- Lower covering of an unmanned aircraft's starboard wing; with the upper covering it resists twist.
- Datum: x outboard from the centre plane along the wing, y aft from the pod's nose.
- Aerofoil surface supplied: chord 440 mm at x 0, 342 at x 1506, straight lines from root to tip. Ribs run from x 176 to 1476.5, and three stringers on this covering from x 174.5 to about 878; a tip cap starts at x 1486.
- The root follows the pod with a 1.5 mm gap.
- Aileron: x 881 to 1472, front face at y 857.2. It needs 2.3 mm of room.
- Servo cover: 59.2 (x) x 55.2 (y), centred at x 1100, y 770.
- Wing bolt from below at x 428.5, y 680, head 8.5 mm.
- Ground spur: two 2.9 mm screws at x 1310, about y 802 and 842.
- Load at 3.8 g: about 490 Pa mean over the wing, and 6 N m of twist.
- It stands in hot sun on wooden ribs. 50 a year.

Twist and sun decide the material. Birch aircraft plywood moves with the wooden ribs it is bonded to, so heat raises no waves. With the grain at 45°, its fibres lie along the diagonal forces that twist makes.

The surface runs straight from root to tip, so a flat sheet only has to bend round the chord. I laser-cut 0.8 mm sheet with its openings, then bend it hot over a form. At about 0.45 m² it weighs some 0.25 kg. Sheet this thin relies on ribs and stringers against buckling.

The front edge ends on the chord plane, where it meets the upper skin. The aileron notch runs from x 878.7 to 1474.3, with its front edge at y 854.9 and 2.6 mm corners. The servo opening is 60 x 56 mm, for a 0.4 mm joint round the cover. A 10 mm hole passes the wing bolt's head, and two 4 mm holes clear the spur's screws.

The part in FreeCAD (millimetres):

```python
"""Starboard lower skin. It is drawn as the port one and mirrored at the end, so outboard is -x in the result."""

import math

import FreeCAD as App
import Part
from FreeCAD import Vector

GLUE = 0.15  # bond line under a skin
SEAM = GLUE / 2  # half the bond line where two skins meet edge to edge
RIB_T = 3
POD_ROWS = [  # y, half width, belly, back
    (0, 0, 270, 270), (25, 50, 216, 334), (100, 113, 148, 404), (220, 165, 92, 465), (380, 183, 57, 504),
    (550, 179, 52, 528), (700, 163, 82, 539), (820, 141, 134, 543), (920, 114, 206, 544), (1000, 89, 283, 543.5),
    (1070, 69, 356, 543), (1145, 55, 414, 542), (1210, 48, 441, 541), (1278, 45, 450, 540)]
POD_L = POD_ROWS[-1][0]
POD_EGG, POD_SHOULDER = 0.09, 0.65  # the section is wider and squarer above than below
ROOT_PLATE_X = 78
WING = dict(span=1506, nose=(513, 611), tail=(953, 953), thick=0.145, camber=0.03, edge=0.9)  # edge: half the trailing edge
WING_Z, DIHEDRAL = 450, 5
WING_T = 0.8
CAP_X = 1486
ROOT_GAP = 1.5
RIB_X = [176, 300, 440, 585, 730, 876.5, 1030, 1170, 1302.5, 1476.5]
JOINER_Y = 680
BOLT_BLOCK = (20, 34, 42)
BOLT_ACCESS = 10
BOLT_X = RIB_X[2] - (RIB_T + BOLT_BLOCK[0]) / 2
AILERON_X = (881, 1472)
AILERON_GAP = 2.3
HINGE_Y = 860
KNUCKLE_R = 2.8
NOTCH_R = 2.6
NOTCH_Y = HINGE_Y - KNUCKLE_R - AILERON_GAP
BAY_X = 1100
BAY_Y = 770
BAY = (60, 56)
BAY_R = 6
SPUR_X = 1310
SPUR_Y = 822
SPUR_SCREW = 20
FAR = 3000
DEPTH = 100  # of the cutting shapes, well below the skin


def sin(a):
    return math.sin(math.radians(a))


def cos(a):
    return math.cos(math.radians(a))


def fair(xs, ys):
    """A natural cubic spline through the given values."""
    h, m = [b - a for a, b in zip(xs, xs[1:])], [0.0] * len(xs)
    for _ in range(40):
        for i in range(1, len(xs) - 1):
            bend = (ys[i + 1] - ys[i]) / h[i] - (ys[i] - ys[i - 1]) / h[i - 1]
            m[i] = (6 * bend - h[i - 1] * m[i - 1] - h[i] * m[i + 1]) / (2 * (h[i - 1] + h[i]))

    def at(x):
        i = sum(x > k for k in xs[1:-1])
        t = (x - xs[i]) / h[i]
        return ys[i] * (1 - t) + ys[i + 1] * t + h[i] ** 2 / 6 * (m[i] * ((1 - t) ** 3 - 1 + t) + m[i + 1] * (t ** 3 - t))
    return at


def solve(rising, low, high):
    """Where a rising function passes zero."""
    for _ in range(26):
        mid = (low + high) / 2
        low, high = (low, mid) if rising(mid) > 0 else (mid, high)
    return mid


def curve(points):
    spline = Part.BSplineCurve()
    spline.interpolate(Points=points, Parameters=[float(k) for k in range(len(points))])
    return spline.toShape()


def closed(edge, *corners):
    """The edge, closed by straight lines through the corners."""
    start, end = edge.Vertexes[0].Point, edge.Vertexes[-1].Point
    return Part.Wire([edge, *Part.makePolygon([end, *corners, start]).Edges])


def band(outer, inner):
    return Part.Wire([
        outer,
        Part.makeLine(outer.Vertexes[-1].Point, inner.Vertexes[-1].Point),
        inner,
        Part.makeLine(inner.Vertexes[0].Point, outer.Vertexes[0].Point)])


def hole(d, x, y):
    return Part.makeCylinder(d / 2, DEPTH, Vector(x, y, -DEPTH))


def rounded_box(x, y, width, length, r):
    """A box with its low corner at x, y and its upright edges rounded."""
    box = Part.makeBox(width, length, DEPTH, Vector(x, y, -DEPTH))
    return box.makeFillet(r, [e for e in box.Edges if e.BoundBox.ZLength > DEPTH / 2])


POD_LINES = [fair([math.sqrt(row[0]) for row in POD_ROWS], [row[k] for row in POD_ROWS]) for k in (1, 2, 3)]


def pod_skin(y, a):
    """The port side's point at y and at the angle a, -90 on the belly to 90 on the back."""
    half, belly, back = (line(math.sqrt(y)) for line in POD_LINES)
    shaped = 1 - cos(180 * y / POD_L) ** 4
    n = 2 + POD_SHOULDER * shaped * (1 + sin(a)) / 2
    q = (abs(cos(a)) ** n + abs(sin(a)) ** n) ** (-1 / n)
    return Vector(half * cos(a) * q * (1 + POD_EGG * shaped * sin(a) * q), y, (back + belly + (back - belly) * sin(a) * q) / 2)


def pod_side(y, z):
    """The port side's point at y, z."""
    return pod_skin(y, solve(lambda a: pod_skin(y, a).z - z, -90, 90))


def chord(x):
    return [a + (b - a) * x / WING["span"] for a, b in (WING["nose"], WING["tail"])]


def foil(x, u, inset=0):
    """A point of the NACA four-digit section at span x: u runs from -1 (lower trailing edge) over the nose to 1."""
    nose, tail = chord(x)

    def raw(u):
        s, c = u * u, tail - nose
        half = 5 * WING["thick"] * c * (0.2969 * abs(u) - 0.126 * s - 0.3516 * s ** 2 + 0.2843 * s ** 3 - 0.1036 * s ** 4)
        mean = WING["camber"] * c * ((0.8 * s - s * s) / 0.16 if s < 0.4 else (0.2 + 0.8 * s - s * s) / 0.36)
        return Vector(x, nose + c * s, mean + math.copysign(1, u) * (half + WING["edge"] * s))
    along = (raw(u + 1e-4) - raw(u - 1e-4)).normalize()
    return raw(u) + Vector(0, along.z, -along.y) * inset


def foil_u(x, y):
    """The u of the lower side's point at x, y."""
    return -solve(lambda u: foil(x, -u).y - y, 0, 1)


def foil_curve(x, start, end, inset=0, count=20):
    return curve([foil(x, start + (end - start) * k / count, inset) for k in range(count + 1)])


def foil_plane(x, u):
    """The plane that touches the wing along the straight line of its points u; z points into the wing."""
    p = foil(x, u)
    span = foil(x + 1, u) - p
    inward = (foil(x, u + 1e-3) - foil(x, u - 1e-3)).cross(span)
    return App.Placement(p, App.Rotation(span, Vector(0, 1, 0), inward, "ZXY"))


def under_wing(x, y):
    """The plane that touches the lower skin there, with y running aft."""
    touch = foil_plane(x, foil_u(x, y))
    z_dir = touch.Rotation.multVec(Vector(0, 0, 1))
    return App.Placement(touch.Base, App.Rotation(Vector(z_dir.z, 0, -z_dir.x), Vector(0, 1, 0), z_dir, "ZXY"))


def skin_layer(t, spans):
    return Part.makeLoft([band(*(foil_curve(x, 0.05, -1, inset) for inset in (0, t))) for x in spans], True, True)


ON_WING = App.Placement(Vector(0, 0, WING_Z), App.Rotation(Vector(0, 1, 0), -DIHEDRAL))
SPUR_SEAT = under_wing(SPUR_X, SPUR_Y)


def wing_meets_pod(line):
    """Where a line of the wing, given as its point at each span, leaves the pod."""
    x = ROOT_PLATE_X
    for _ in range(5):
        point = ON_WING.multVec(line(x))
        x += pod_side(point.y, point.z).x - point.x
    return line(x)


NOTCH_X = (AILERON_X[0] - AILERON_GAP, AILERON_X[1] + AILERON_GAP)
SPUR_SCREWS, SPUR_HOLE = [(0, SPUR_SCREW), (0, -SPUR_SCREW)], 4


def root_line():
    """Seen from above, where a skin ends on the pod."""
    meets = [wing_meets_pod(lambda x: foil(x, -u)) for u in (0, 0.06, 0.11, 0.17, 0.25, 0.34, 0.44, 0.56, 0.7, 0.8, 0.9, 1)]
    points = [Vector(p.x + ROOT_GAP, p.y, -SEAM) for p in meets]

    def beyond(a, b):
        return a + (a - b).normalize() * 3
    spline = Part.BSplineCurve()
    spline.interpolate([beyond(points[0], points[1]), *points, beyond(points[-1], points[-2])])
    return spline.toShape()


def aileron_notch():
    return rounded_box(NOTCH_X[0], NOTCH_Y, NOTCH_X[1] - NOTCH_X[0], WING["tail"][0] - NOTCH_Y + 12, NOTCH_R)


def servo_opening():
    return rounded_box(BAY_X - BAY[0] / 2, BAY_Y - BAY[1] / 2, *BAY, BAY_R)


def spur_holes():
    places = [SPUR_SEAT.multVec(Vector(x, y, 0)) for x, y in SPUR_SCREWS]
    return [hole(SPUR_HOLE, p.x, p.y) for p in places]


def wing_skin():
    root = root_line()
    start, end = root.Vertexes[0].Point, root.Vertexes[-1].Point
    outline = Part.Face(closed(root, Vector(FAR, end.y, -SEAM), Vector(FAR, start.y, -SEAM)))
    skin = skin_layer(WING_T, (ROOT_PLATE_X, CAP_X - GLUE))
    skin = skin.common(outline.extrude(Vector(0, 0, -DEPTH)))
    return skin.cut([aileron_notch(), servo_opening(), *spur_holes(), hole(BOLT_ACCESS, BOLT_X, JOINER_Y)])


result = wing_skin().mirror(Vector(0, 0, 0), Vector(1, 0, 0))
Part.show(result)
```
